- Joins two air pistons in series and pushes a spindle's drawbar forward to release the tool. It also feeds air to the second piston and to the tool taper.
- Datum: front face of the wall between the two chambers, with the pistons at rest.
- Front piston: from the datum to 20 mm ahead, female thread M16×1.5. Air at 6 bar reaches it through a 4 mm radial hole, 3 mm ahead of the datum.
- Rear piston: same thread, from 20 to 40 mm behind. The air must come out behind it.
- Wall: bore 20.3 mm, 9 mm long, with an O-ring 19.5 × 2 mm centred 5 mm behind the datum.
- Drawbar's end: 34 mm ahead when no tool is in, with a 4 mm air hole. It spins at up to 24,000 rpm, so keep 1 to 3 mm clear at rest.
- Travel 10 mm, push up to 5.9 kN, a million times.
- 1,500 a year.

One rod has to carry force and air at once, so it is a hollow turned piece of 42CrMo4, nitrided and ground where the seal runs.

Its middle is 20 mm thick and 20 mm long. The ends of this land are the shoulders for both pistons and set their spacing. After 10 mm of travel the O-ring still runs on it, with 5 mm to the land's end from the cord's centre.

Ahead of the front piston's thread the rod narrows to a 12 mm pin, which passes through that thread at assembly. It ends 1.5 mm short of the drawbar. With the 6 mm bore its section is 85 mm², so the push gives 5,900 / 85 = 69 MPa.

Air enters through a 4 mm side hole in a 6 mm wide relief and flows back through the bore, out behind the rear piston. Forward it leaves through a 1.5 mm jet, 8 mm long. The jet has a seventh of the side hole's area, so pressure builds up behind the second piston while the taper is blown clean.

The model, in CadQuery:

```python
"""Push rod. Z runs rearward from the pin's tip, which lies 32.5 mm ahead of the datum at rest."""

import cadquery as cq

EDGE = 0.4
SEAT_Z = 318
SEAT_L = 38
REAR_CAP_L = 13
STROKE = 7.5
RUNNING_GAP = 1.5
TARGET_Z = 395
TARGET_L = 14
BASE_Z = SEAT_Z + SEAT_L + REAR_CAP_L
BASE_L = 44
FLOAT = 1
PISTON_STROKE = RUNNING_GAP + FLOAT + STROKE
PISTON_L = 20
STAGE = 40
ROD_D = 20
BARREL_Z = BASE_Z + BASE_L
PISTON_Z, ROD_Z = BARREL_Z + PISTON_STROKE, TARGET_Z + TARGET_L + RUNNING_GAP

PIN_D = 12
THREAD_D = 16
GROOVE_D = 13.6
JET_D, JET_L = 1.5, 8
BORE_D = 6
PIN_L = PISTON_Z - ROD_Z
LAND = (PIN_L + PISTON_L, PIN_L + STAGE)
ROD_L = LAND[1] + PISTON_L - 2

# (radius, z) round the half section, rearward along the outside first
outline = [
    (PIN_D / 2 - EDGE, 0),
    (PIN_D / 2, EDGE),
    (PIN_D / 2, PIN_L),
    (THREAD_D / 2 - EDGE, PIN_L),
    (THREAD_D / 2, PIN_L + EDGE),
    (THREAD_D / 2, LAND[0] - 6),
    (GROOVE_D / 2, LAND[0] - 6),
    (GROOVE_D / 2, LAND[0]),
    (ROD_D / 2 - EDGE, LAND[0]),
    (ROD_D / 2, LAND[0] + EDGE),
    (ROD_D / 2, LAND[1] - EDGE),
    (ROD_D / 2 - EDGE, LAND[1]),
    (GROOVE_D / 2, LAND[1]),
    (GROOVE_D / 2, LAND[1] + 3),
    (THREAD_D / 2, LAND[1] + 3),
    (THREAD_D / 2, ROD_L - EDGE),
    (THREAD_D / 2 - EDGE, ROD_L),
    # feeds the second stage, and through the jet cleans the taper
    (BORE_D / 2 + EDGE, ROD_L),
    (BORE_D / 2, ROD_L - EDGE),
    (BORE_D / 2, JET_L),
    (JET_D / 2, JET_L),
    (JET_D / 2, EDGE),
    (JET_D / 2 + EDGE, 0),
]
piece = cq.Workplane("XZ").polyline(outline).close().revolve(360, (0, 0, 0), (0, 1, 0))

# air port
rod_port = cq.Workplane("XZ", origin=(0, GROOVE_D / 2, LAND[0] - 3)).circle(4 / 2).extrude(6)

result = piece.cut(rod_port)
```
